Six a year, for a work arm under water: the block that sits on the slewing shaft and carries everything above. Origin on the shaft's axis, x forward; z = 0 lies 1.5 mm above the actuator's fixed cover.

- Shaft: 65 mm journal up to z = 80, then ten splines (42/52 mm, 6 mm wide) up to 101.5, with an M12 thread in its end for a 64 × 8 mm cap.
- Two cheeks, inner faces 124 mm apart. Each side takes M12 screws at x = 44, z = 46, 75 and 104, and 16 mm dowels at x = 46, z = 21 and 129.
- A valve pod rests on the rear part at z = 110 and reaches forward to x = 20, with M8 screws at x = −42, y = ±36. It also fills the space behind x = −57.
- The boom's heel swings on a 67 mm radius about x = 130, z = 106.

Tilting moment: 3.1 kN m lifting, 6.3 at stall. Slewing torque: 1.53 kN m.

Moment and torque get separate seats. The plain journal takes the moment in a socket 65 mm wide and 80 mm deep: 6 × 3.1 kN m / (65 × 80²) = 45 MPa when lifting, 91 at stall. The splines above it only take torque: 1.53 kN m / 23.5 mm = 65 kN on ten flanks of 5 × 21.5 mm, or 61 MPa. Both suit 6061-T6.

Socket, spline and the cap's recess add up to 80 + 22 + 8 = 110 mm, which is also the pod's seat. Ahead of x = 20 the block rises to 148 mm, because the upper dowel needs metal round it at z = 129. The front ends at x = 61, behind the boom's heel.

The sides are 124 mm apart. The dowel holes go straight through, so both cheeks line up on the same pins.

It is milled from a solid block. The socket is bored and the spline broached.

The model, in CadQuery:

```python
"""Turret block. Heights count from the underside of the vehicle's frame: the brief's z = 0 is turret_z = 324 here."""

import math
import cadquery as cq


def pm(value):
    return -value, value


pitch = {8: 1.25, 12: 1.75}
press_fit = 0.02
shim_t = 0.5  # peeled at assembly, to set the bearings' end play
deck_z = 150
pedestal_t = 20
dowel_d = 16  # dowels take the shear of the screwed joints at the arms' roots
base_z = deck_z + pedestal_t
spline_teeth, spline_bore, spline_d, spline_w = 10, 42, 52, 6  # DIN 5464, on the shafts' ends
azimuth_vane_l = 44  # the length of the single vane
azimuth_bearing = (65, 100, 23)
vane_wall = 7
resolver_l = 6
azimuth_gland_l = 9
link_w = 120
azimuth_floor = 4
azimuth_cover_t = 20
azimuth_case_l = azimuth_vane_l + resolver_l + 2 * (vane_wall + azimuth_bearing[2] + azimuth_gland_l)
azimuth_top = base_z + azimuth_floor + azimuth_case_l + shim_t
turret_z, turret_screws, turret_dowels = azimuth_top + azimuth_cover_t + 1.5, [(44, z) for z in (370, 399, 428)], [(46, 345), (46, 453)]
turret_socket, turret_spline, turret_cap = 80, 22, (64, 8)  # the journal takes the arm's moment with 45 MPa, the spline its torque
turret_y = link_w / 2 + 2
turret_top = turret_z + turret_socket + turret_spline + turret_cap[1]
pod_screws = [(-42, y) for y in pm(36)]


def bore(z, d, depth):
    """A cylinder on the turret's axis, upward from z."""
    return cq.Workplane("XY", origin=(0, 0, z)).circle(d / 2).extrude(depth)


def tap(face, points, m, depth):
    """Blind threads; the core hole runs three pitches deeper."""
    thread = face.pushPoints(points).circle(m / 2).extrude(-depth)
    core = face.pushPoints(points).circle((m - pitch[m]) / 2).extrude(-(depth + 3 * pitch[m]))
    return thread.union(core)


# the grooves start just inside the bore
spline_root = math.sqrt((spline_bore / 2) ** 2 - (spline_w / 2) ** 2) - 0.5
spline_tip = spline_d / 2
spline = (
    cq.Workplane("XY", origin=(0, 0, turret_z))
    .polarArray((spline_root + spline_tip) / 2, 0, 360, spline_teeth)
    .rect(spline_tip - spline_root, spline_w)
    .extrude(turret_top - turret_z)
)

dowels = cq.Workplane("XZ").pushPoints(turret_dowels).circle((dowel_d - press_fit) / 2).extrude(turret_y, both=True)
screws = tap(cq.Workplane("XZ", origin=(0, -turret_y, 0)), turret_screws, 12, 26)

block = (
    cq.Workplane("XZ")
    .polyline([(-55, turret_z), (61, turret_z), (61, 472), (20, 472), (20, turret_top), (-55, turret_top)])
    .close()
    .extrude(turret_y, both=True)
    .cut(bore(turret_z, azimuth_bearing[0], turret_socket))
    .cut(bore(turret_z, spline_bore, turret_top - turret_z))
    .cut(bore(turret_top - turret_cap[1], turret_cap[0] + 2, 100))
    .cut(spline)
    .cut(tap(cq.Workplane("XY", origin=(0, 0, turret_top)), pod_screws, 8, 16))
    .cut(dowels)
    .cut(screws)
    .cut(screws.mirror("XZ"))
)

result = block
```
